In a robot arm, this hollow piece carries the forearm on the elbow joint and turns the load path through a right angle. Measured from the point where the two axes cross, the joint's flange lies 60.8 mm away on one axis, 115 mm across, with a 90 mm spigot and ten M4 screws on a 100 mm circle; the forearm's flange lies 58 mm away on the other, 104 mm across, with a 79 mm spigot and ten M4 screws on an 89 mm circle, both spigots being 3 mm long and the nearest screws 18° either side of the plane of the axes. It bears 150 N m, lets a wire harness through from mouth to mouth, stands in dust and splashes beside people, and is needed 2,500 times a year.

The inside turns a corner and is wider than the spigots allow a tool to reach, so a steel core couldn't be drawn out. A sand core can be shaken out. I cast it in A356, mill both mouths and paint it.

The outside sweeps from 115 to 104 mm across in a smooth quarter turn, with no edges towards people. The wall is nominally 3.4 mm. At the forearm's mouth 150 N m gives 150,000/(π × 50.3² × 3.4), about 6 MPa, so casting decides the wall and not strength. At the tight inner corner the core stands further back, which keeps metal where the two mouths nearly meet.

Each screw has a boss 9 mm wide that grows out of the wall and ends about 14 mm inside the mouth, so the middle stays open for the harness. Both mouths are bored for their spigots and tapped after facing.

The model, in CadQuery:

```python
"""Elbow bend."""

import cadquery as cq
from math import cos, radians, sin, tan

ELBOW_OFFSET = 127.8
PITCH = {2: 0.4, 3: 0.5, 4: 0.7, 5: 0.8, 6: 1, 8: 1.25, 16: 1.5}
WASHER = {3: (6, 0.5), 4: (8, 0.8), 6: (11, 1.6)}  # ISO 10673 type S
LEAD_IN = 0.4
STOCK = 0.6
SAND_STOCK = 1.5
DRAFT = 1.5
SPIGOT = 3


class Port:
    def __init__(self, r, circle, count, screw, length, pilot, rim):
        self.r = r  # outside radius
        self.circle = circle  # radius of the screw circle
        self.count = count
        self.screw = screw
        self.length = length
        self.pilot = pilot  # radius that centres the flange
        self.rim = rim  # thickness of the flange


MEDIUM_PORT = Port(r=57.5, circle=50, count=10, screw=4, length=12, pilot=45, rim=3)
BEND_PORT = Port(r=52, circle=44.5, count=10, screw=4, length=12, pilot=39.5, rim=3)
MEDIUM_OUT = 67  # to the output face
BEND_IN, BEND_OUT, BEND_BULGE, BEND_WALL, BEND_BOSS = ELBOW_OFFSET - MEDIUM_OUT, 58, 7.5, 3.4, 15
BEND_THROAT = 0.7  # the core stands back from the throat by this share of the wall more


def turned(*corners):
    """A round piece about Z, from the corners (r, z) of its half section."""
    return cq.Workplane("XZ").polyline(corners).close().revolve(360, (0, 0, 0), (0, 1, 0))


def tapped(d, depth):
    """A blind thread down from z = 0, drilled two pitches deeper."""
    core, floor = (d - PITCH[d]) / 2, depth + 2 * PITCH[d]
    return turned((0, 0), (0, -floor - core * tan(radians(20))), (core, -floor), (core, -depth), (d / 2, -depth), (d / 2, 0))


def port_thread(p):
    return round(p.length - p.rim - WASHER[p.screw][1] + 1.6 * PITCH[p.screw], 1)


def port_pilot(p):
    """The pilot with its lead-in, at a port whose face is z = 0."""
    return turned((0, 0), (0, -SPIGOT - 1), (p.pilot, -SPIGOT - 1), (p.pilot, -LEAD_IN), (p.pilot + LEAD_IN, 0))


BEND_MOUTHS = (
    (MEDIUM_PORT, cq.Plane((0, 0, -BEND_IN), (1, 0, 0), (0, 0, -1))),
    (BEND_PORT, cq.Plane((BEND_OUT, 0, 0), (0, 0, 1), (1, 0, 0))),
)


def bend_skin(wall=0):
    """The elbow turns a quarter about its inner corner and narrows from the joint to the forearm."""
    corner = cq.Vector(BEND_OUT + STOCK, 0, -BEND_IN - STOCK)
    sections = []
    for angle in range(0, 91, 15):
        a, share = radians(angle), sin(radians(angle)) ** 2
        r = MEDIUM_PORT.r + (BEND_PORT.r - MEDIUM_PORT.r) * share
        back = BEND_OUT + (BEND_IN - BEND_OUT) * share + STOCK + r + BEND_BULGE * sin(2 * a) ** 2 - wall
        throat = (BEND_OUT - MEDIUM_PORT.r) * (1 - share ** 2) + (BEND_IN - BEND_PORT.r) * share ** 2 + STOCK + wall * (1 + BEND_THROAT * sin(2 * a))
        outward = cq.Vector(-cos(a), 0, sin(a))
        centre = corner + outward * ((back + throat) / 2)
        sections.append(cq.Wire.makeEllipse((back - throat) / 2, r - wall, centre, cq.Vector(sin(a), 0, cos(a)), outward))
    return cq.Workplane(obj=cq.Solid.makeLoft(sections))


def bend_room():
    """The cored hollow, which leaves a boss for each screw."""
    room = bend_skin(BEND_WALL)
    for p, plane in BEND_MOUTHS:
        length = p.r - p.pilot + 10
        bosses = (
            cq.Workplane(plane)
            .workplane(offset=2 * STOCK)
            .polarArray(p.pilot - SAND_STOCK + length / 2, 180 / p.count, 360, p.count)
            .slot2D(length, 2 * p.screw + 1)
            .extrude(-BEND_BOSS, taper=DRAFT)
        )
        room = room.cut(bosses)
    return room


bend = bend_skin().cut(bend_room())
for p, plane in BEND_MOUTHS:
    stock = cq.Workplane(plane).rect(4 * BEND_IN, 4 * BEND_IN).extrude(BEND_BOSS)
    pilot = port_pilot(p).val().moved(cq.Location(plane))
    thread = tapped(p.screw, port_thread(p)).val()
    threads = (
        cq.Workplane(plane)
        .polarArray(p.circle, 180 / p.count, 360, p.count)
        .eachpoint(lambda loc: thread.moved(loc), True)
    )
    bend = bend.cut(stock).cut(cq.Workplane(obj=pilot)).cut(threads)

result = bend
```
